Bronze claws turn with a locking ring to clamp a reactor's head, and under each claw the head's rim needs a piece that first leads the claw up and then carries it. The piece lies in a seat 4 mm deep and 120.2 mm long, over a hole tapped M8 at mid-length, at radius 882; the claw has two greased fingers, each 42 mm wide along the rim with a gap of 16 between them, which bear between radii 873 and 896, come in from one end, and stop centred on the piece with their undersides 15 mm over the rim. Before locking, the head stands up to 1.8 mm high on its seals; a turning claw drags with about 3 kN, a locked one presses with 42 kN, and 96 pieces are needed a year for use in plant air.

On a ramp alone, only friction would keep pressure from pushing the claw back down, so the ramp is short and most of the top is flat. It rises 3 mm over 35: the head may stand 1.8 mm high, and the claw still enters with 1.2 mm to spare.

On the flat, the centred claw has 17 mm of one finger and all 42 of the other, over a width of 20. That makes 42 kN / (59 x 20 mm²) = 36 MPa, which greased bronze bears.

The piece is 22 mm wide, 120 long and 19 high, 4 of it sunk in the seat, whose end takes the drag. One M8 screw then only holds it down. Its head lies 2 mm below the top in a 15 mm counterbore, which falls under the gap between the fingers when the claw is locked.

Stainless 420 hardens to about 48 HRC, so the greased bronze doesn't score it, and it needs no paint on a sliding face. It is milled with stock, hardened, then ground.

The part in CadQuery (millimetres):

```python
"""Wedge."""

import cadquery as cq

WEDGE_T = 15
WEDGE_W = 22
WEDGE_L = 120
WEDGE_SUNK = 4
RAMP_L = 35
RAMP_RISE = 3
WEDGE_BORE, WEDGE_BORE_DEEP, WEDGE_BORE_ROOT = 15, 10, 1
CLEAR = {4: 4.5, 6: 6.6, 8: 9, 10: 11, 12: 13.5, 16: 17.5, 20: 22}

half = WEDGE_L / 2
wedge = (
    cq.Workplane("YZ")
    .polyline([
        (-half, -WEDGE_SUNK),
        (half, -WEDGE_SUNK),
        (half, WEDGE_T),
        (RAMP_L - half, WEDGE_T),
        (-half, WEDGE_T - RAMP_RISE),
    ])
    .close()
    .extrude(WEDGE_W / 2, both=True)
    .faces(">Z")
    .workplane(origin=(0, 0, WEDGE_T))
    .cboreHole(CLEAR[8], WEDGE_BORE, WEDGE_BORE_DEEP)
)
wedge = (
    wedge.edges("%CIRCLE")
    .edges(">>Z[1]")
    .edges(cq.selectors.RadiusNthSelector(-1))
    .fillet(WEDGE_BORE_ROOT)
)

result = wedge
```
